A pole-mounted transformer's round oil tank needs a bottom plate, 400 a year, that stays tight and flat outdoors while the unit hangs with nothing under it. Measured from the tank's axis, the wall stands on its upper face with 660 mm outside diameter; underneath run two skid channels, whose flanges touch it from 160 to 204 mm to front and rear, and two 6.35 mm ribs cross between them at 150 mm to left and right. Two 12.7 mm pins, which locate the core frame, pass through it 273 mm to left and right, and it bears 69 kPa of gas, 8 kPa of oil, and 730 kg of core, coil and frame on the middle 444 x 250 mm.

I make the floor a plain laser-cut disc of S235, since the channels and ribs beneath it do the stiffening.

The thickness follows from the 300 mm between the ribs. Spread over its patch, the core's weight is 7,160 / (444 x 250) = 0.065 MPa, and with gas and oil the total is 0.142 MPa. A strip simply supported on the ribs then sees 0.142 x 300² / 8 / (7.94² / 6) = 152 MPa. That is under the 235 MPa yield, with 7.94 mm plate.

The diameter is 670 mm. It leaves a ledge of 5 mm outside the wall, on which the fillet weld can lie and be inspected all round.

The two pin holes are 13 mm, 0.3 over the pins. They go right through, so that the pins can be plug welded from below and no bead stands up under the core frame.

The part in CadQuery (millimetres):

```python
"""Tank floor."""

import cadquery as cq

SIDES = (-1, 1)
FLOOR_D, FLOOR_T = 670, 7.94
WELD_GAP = 0.3  # the play on the diameter, round the pins that are welded into the floor
FRAME_BOLT_X = 273
FLOOR_PIN_D = 12.7
FLOOR_PINS = [(side * FRAME_BOLT_X, 0) for side in SIDES]

floor = (
    cq.Workplane("XY")
    .circle(FLOOR_D / 2)
    .pushPoints(FLOOR_PINS)
    .circle((FLOOR_PIN_D + WELD_GAP) / 2)
    .extrude(FLOOR_T)
)

result = floor
```
